Each of two small servo motors in a robot's forearm drives a toothed belt. The part fixes a motor to the casting and lets a fitter tension its belt.

Datum: the motor's shaft, on its mounting face; u along the forearm.

- Motor: 60 mm square, pilot 50 mm across and 3 mm high, four 5.5 mm holes on a 70 mm circle at 45°. Its screws enter from the motor's side.
- Casting: a window of 67 x 63 mm for the motor, and M4 threads at u = ±39, v = ±10. At one of the two motors an as-cast boss for a cover screw, 10.7 mm across, stands beside the plate: 42.1 mm from the shaft along u, on the side away from the belt, and 28.5 mm across.
- The belt leaves within 14° of u and passes over those threads, with its near edge 14.5 mm from the motor's face.
- Tensioning needs 2.5 mm of travel each way.
- The belt pulls with up to 300 N.
- 1200 a year, two to a robot.

The motor hangs in the window, so the plate must span it and carry threads for the motor's screws. Steel of 5 mm gives an M5 thread six turns. It also leaves room under the belt: plate and M4 head together stand 9 mm high, and the belt's edge runs at 14.5.

The plate is 96 x 60 mm, with its corners cut off slantwise. A 50.2 mm bore takes the motor's pilot and centres the shaft to about 0.1 mm; the motor's flange, drawn against the plate, keeps it square.

Four slots at (±39, ±10) are 4.5 mm wide and allow 3 mm each way along u. The belt runs within 14° of that, so nearly all the travel tightens it. The four M4 screws then hold by friction, far above 300 N.

The cover screw's boss sets how deep the corners are cut. With 1 mm less cut away, the plate beside it meets the boss after 2.7 mm as it tightens the belt. That is only 0.2 mm more than the belt needs, and a rough casting can take it away. As cut, the plate clears the boss by 1.1 mm at the 2.5 mm that the belt needs, and by 0.8 mm at the full 3 mm.

S235 sheet is laser-cut, the four motor holes are tapped M5, and the plate is zinc-plated. Nothing needs bending, and one plate fits both motors.

The part in CadQuery (millimetres):

```python
"""Wrist motor plate."""

import cadquery as cq

CLEAR = {2.5: 2.9, 3: 3.4, 4: 4.5, 5: 5.5, 6: 6.6, 8: 9, 10: 11}  # ISO 273 clearance holes

MOTOR_PILOT = 50
MOTOR_CIRCLE = 70
MOTOR_SCREW = 5
PLATE_T = 5
PLATE_SLOTS = [(39, 10), (-39, 10), (-39, -10), (39, -10)]
WRIST_SLOT = 6
MOTOR_PLATE = [
    (48, 11.6), (28.6, 30), (-28.6, 30), (-48, 11.6),
    (-48, -11.6), (-28.6, -30), (28.6, -30), (48, -11.6),
]  # its cut corners pass a cover screw's boss over the whole travel
MOTOR_PLATE_RADIUS = 4
MOTOR_PLATE_BORE = MOTOR_PILOT + 0.2

plate = (
    cq.Workplane("XY")
    .polyline(MOTOR_PLATE)
    .close()
    .extrude(PLATE_T)
    .edges("|Z")
    .fillet(MOTOR_PLATE_RADIUS)
)

bore = cq.Workplane("XY").circle(MOTOR_PLATE_BORE / 2).extrude(PLATE_T)

# the slots run along the belt, to tension it
slots = (
    cq.Workplane("XY")
    .pushPoints(PLATE_SLOTS)
    .slot2D(WRIST_SLOT + CLEAR[4], CLEAR[4])
    .extrude(PLATE_T)
)

# Tapped holes
threads = (
    cq.Workplane("XY")
    .polarArray(MOTOR_CIRCLE / 2, 45, 360, 4)
    .circle(MOTOR_SCREW / 2)
    .extrude(PLATE_T)
)

result = plate.cut(bore).cut(slots).cut(threads)
```
